Design the moving block of a ball-screw slider, 6,000 a year; heights are from the base's underside, widths from the middle. It runs in a channel 40.4 mm wide with its floor at 10, on two steel rails 52 x 5 x 2.4 mm, backs at ±16.7, centred at 15.5, with balls of 2.5 mm returning at ±14.5; plastic caps at both ends use M2 screws at (±16, 21) and 1.5 mm pegs at (±14.5, 12.4) and (±15.5, 24.6). The nut, 20 x 23 mm on a 10 mm screw, with a 24 mm square flange tapped M3 at ±9.3 and ±8.6 from the axis at 25, enters from the motor end. Above, it passes a 12 mm slot between 37.8 and 40, under an 18 mm strip at 45 held by guides with M2 screws at 40.8, takes a cover's hooks at 42.1, and carries a plate at 50: four M4 on 30 x 26, two 4 mm pins on a 19 x 26 diagonal, 11.7 N m of roll, 80 N.

Body, neck and wings share one section, so I extrude 6063, saw it to the rails' 52 mm and mill the rest. The section is a body in the channel, a 10 mm neck through the slot with 1 mm of air each side, and two wings above it. Four pads on the wings leave 19.4 mm between them for the strip. Roll loads a wing's root hardest: 11.7 N m over 26 mm plus half the weight is 490 N, 8 mm out, on a section 44 x 3.5 mm, or about 44 MPa.

The nut's bore is 20.2 mm, so the nut can centre itself on the screw before it is tightened. Its screws come from the far end down 5.8 mm wells, where a straight driver reaches them. Small ledges under the wings catch the cover's hooks. Shallow beds behind the rails hold epoxy while the rails bear on bare metal beside them.

The part in CadQuery (millimetres):

```python
"""Carriage."""

import math
import cadquery as cq

AXIS_Z = 25  # height of the screw
BASE_W = 52
PITCH = {2: 0.4, 2.5: 0.45, 3: 0.5, 4: 0.7}
CLEAR = {2: 2.2, 2.5: 2.7, 3: 3.4}
SPAN = 39
TRACK_Z = 15.5
RAIL_T, RAIL_W, RAIL_GAP = 2.4, 5, 0.8  # a push fit in their grooves
GLUE_W, GLUE_T = 3, 0.15  # bed of toughened epoxy behind a carriage rail, which bears on the lands beside it
TURN_R, RETURN_D = 2.5, 2.8
TRACK_Y = SPAN / 2
RETURN_Y = TRACK_Y - 2 * TURN_R
RAIL_BACK = RAIL_GAP / 2 + RAIL_T
CARRIAGE_L, CARRIAGE_Y, CARRIAGE_FOOT_Z, CARRIAGE_BEVEL = 52, 18.8, 10.8, 1.4
SHOULDER_Z, CROWN_Y, CROWN_Z, SHELF_Z = 26.5, 13, 32.5, 37.3
NECK_Y, WING_Z, BRIDGE_Z = 5, 41, 44.5
CATCH_Z, CATCH_DEPTH = 42.1, 0.6  # ledge for the cover's hooks
TOOL_Z, PAD_Y, PAD_W, PAD_X, PAD_L = 50, 13, 6.6, 11.5, 16
TOOL_SCREW_X, TOOL_DOWEL_X, TOOL_DOWEL_D, TOOL_DOWEL_DEPTH = 15, 9.5, 4, 6  # four M4 on 30 x 26, two 4 H7
SEAT_L = 2.5  # the cover stands on these steps beyond the pads
PADS_END_X, WING_Y = PAD_X + PAD_L / 2, PAD_Y + PAD_W / 2
NECK_X = PADS_END_X + SEAT_L
SCREW_WAY_D = 12
TOOL_SCREWS = [(a * TOOL_SCREW_X, b * PAD_Y) for a in (-1, 1) for b in (-1, 1)]
TOOL_DOWELS = [(s * TOOL_DOWEL_X, s * PAD_Y) for s in (-1, 1)]
CAP_SCREW, CAP_SCREW_DEPTH = (16, 21), 6  # M2
CAP_PEGS, CAP_PEG_D, CAP_PEG_L = ((RETURN_Y, 12.4), (15.5, 24.6)), 1.5, 1.5  # one below the turn and one above it
RETURN_MOUTH = 0.2  # chamfer on both sides of the joint between return bore and cap
RAMP_SCREW_Z = 40.8
RAMP_SCREW_DEPTH = 4.5
NUT_D = 20
NUT_L = 23
NUT_SEAT_D = NUT_D + 0.2  # the nut centres itself on the screw before it is tightened
NUT_SCREW_Y, NUT_SCREW_Z, NUT_GRIP, NUT_WELL_D = 9.3, 8.6, 25.5, 5.8  # M3 through the carriage, driven from the far end
NUT_SCREWS = [(a * NUT_SCREW_Y, AXIS_Z + b * NUT_SCREW_Z) for a, b in ((-1, -1), (1, 1), (-1, 1), (1, -1))]


def facing(way, x):
    """The cross-section plane at x, with its normal to the front (1) or the rear (-1); local y is the height."""
    return cq.Plane(origin=(x, 0, 0), xDir=(0, way, 0), normal=(way, 0, 0))


def both_sides(half):
    """A whole outline from its half on +y."""
    return [*half, *[(-y, z) for y, z in reversed(half)]]


def core_depth(size, depth):
    """How deep the tap drill goes under a thread of that depth."""
    return depth + 1.6 * PITCH[size]


def bore(plane, spots, d, depth):
    return cq.Workplane(plane).pushPoints(spots).circle(d / 2).extrude(-depth)


def tapped(plane, spots, size, depth):
    return bore(plane, spots, size, depth).union(bore(plane, spots, size - PITCH[size], core_depth(size, depth)))


def lead_in(plane, spots, d, width=0.3):
    cone = cq.Solid.makeCone(d / 2 + width, d / 2, width, cq.Vector(0, 0, 0), cq.Vector(0, 0, -1))
    return cq.Workplane(plane).pushPoints(spots).eachpoint(lambda loc: cone.moved(loc), True)


def near(edge, spots, reach=0.05):
    """Whether a lengthwise edge lies at one of these spots of the section, on either side."""
    c = edge.Center()
    return any(math.hypot(abs(c.y) - a, c.z - b) < reach for a, b in spots)


def carriage_section():
    """The outline of the carriage's section."""
    groove = TRACK_Y - RAIL_BACK
    low, high = TRACK_Z - RAIL_W / 2, TRACK_Z + RAIL_W / 2
    half = [(CARRIAGE_Y - CARRIAGE_BEVEL, CARRIAGE_FOOT_Z), (CARRIAGE_Y, CARRIAGE_FOOT_Z + CARRIAGE_BEVEL), (CARRIAGE_Y, low), (groove, low),
            (groove, high), (CARRIAGE_Y, high), (CARRIAGE_Y, SHOULDER_Z), (CROWN_Y, CROWN_Z), (CROWN_Y, SHELF_Z), (NECK_Y, SHELF_Z),
            (NECK_Y, WING_Z), (WING_Y - CATCH_DEPTH, WING_Z), (WING_Y - CATCH_DEPTH, CATCH_Z), (WING_Y, CATCH_Z), (WING_Y, TOOL_Z),
            (WING_Y - PAD_W, TOOL_Z), (WING_Y - PAD_W, BRIDGE_Z)]
    return both_sides(half)


def mirrored(spot):
    return [spot, (-spot[0], spot[1])]


def clearing(xs, length, z):
    """Everything above z over that length, centred on each x."""
    return cq.Workplane("XY", origin=(0, 0, z)).pushPoints([(x, 0) for x in xs]).rect(length, BASE_W).extrude(TOOL_Z)


end = CARRIAGE_L / 2
front, rear = facing(1, end), facing(-1, -end)
top = cq.Plane(origin=(0, 0, TOOL_Z), xDir=(1, 0, 0), normal=(0, 0, 1))
axis = [(0, AXIS_Z)]
returns = mirrored((RETURN_Y, TRACK_Z))

rounded = [(CARRIAGE_Y, SHOULDER_Z), (CROWN_Y, CROWN_Z), (CROWN_Y, SHELF_Z)]
eased = [(NECK_Y, WING_Z), (WING_Y - PAD_W, BRIDGE_Z)]
carriage = (
    cq.Workplane("YZ", origin=(-end, 0, 0))
    .polyline(carriage_section())
    .close()
    .extrude(CARRIAGE_L)
    .edges("|X")
    .filter(lambda e: near(e, rounded))
    .fillet(1.5)
    .edges("|X")
    .filter(lambda e: near(e, eased))
    .fillet(0.5)
    .cut(bore(front, axis, SCREW_WAY_D, CARRIAGE_L))
)

# glue beds
carriage = carriage.cut(
    cq.Workplane("YZ", origin=(-end, 0, 0))
    .pushPoints(mirrored((TRACK_Y - RAIL_BACK, TRACK_Z)))
    .rect(2 * GLUE_T, GLUE_W)
    .extrude(CARRIAGE_L)
)

carriage = (
    carriage
    .cut(clearing((end, -end), 2 * (end - NECK_X), SHELF_Z))  # shelves for the strip guides
    .cut(clearing((0,), 2 * PAD_X - PAD_L, BRIDGE_Z))  # gap between the pads
    .cut(clearing((NECK_X, -NECK_X), 2 * SEAT_L, BRIDGE_Z))  # seats of the cover
    .cut(bore(top, TOOL_SCREWS, 4, TOOL_Z - WING_Z + 1))
    .cut(bore(top, TOOL_DOWELS, TOOL_DOWEL_D, TOOL_DOWEL_DEPTH))
    .cut(bore(top, TOOL_DOWELS, TOOL_DOWEL_D - 0.2, TOOL_DOWEL_DEPTH + 0.6))
    .cut(lead_in(top, TOOL_DOWELS, TOOL_DOWEL_D))
    .cut(bore(rear, axis, NUT_SEAT_D, NUT_L + 1))
    .cut(lead_in(rear, axis, NUT_SEAT_D))
    .cut(bore(rear, NUT_SCREWS, CLEAR[3], NUT_GRIP))
    .cut(bore(front, NUT_SCREWS, NUT_WELL_D, CARRIAGE_L - NUT_GRIP))
    .cut(bore(front, returns, RETURN_D, CARRIAGE_L))
)

for way, face in ((-1, rear), (1, front)):
    carriage = carriage.cut(tapped(face, mirrored(CAP_SCREW), 2, CAP_SCREW_DEPTH))
    carriage = carriage.cut(lead_in(face, returns, RETURN_D, RETURN_MOUTH))
    for peg in CAP_PEGS:
        carriage = carriage.cut(bore(face, mirrored(peg), CAP_PEG_D + 0.1, CAP_PEG_L + 0.5))
    carriage = carriage.cut(tapped(facing(way, way * NECK_X), [(0, RAMP_SCREW_Z)], 2, RAMP_SCREW_DEPTH))

result = carriage
```
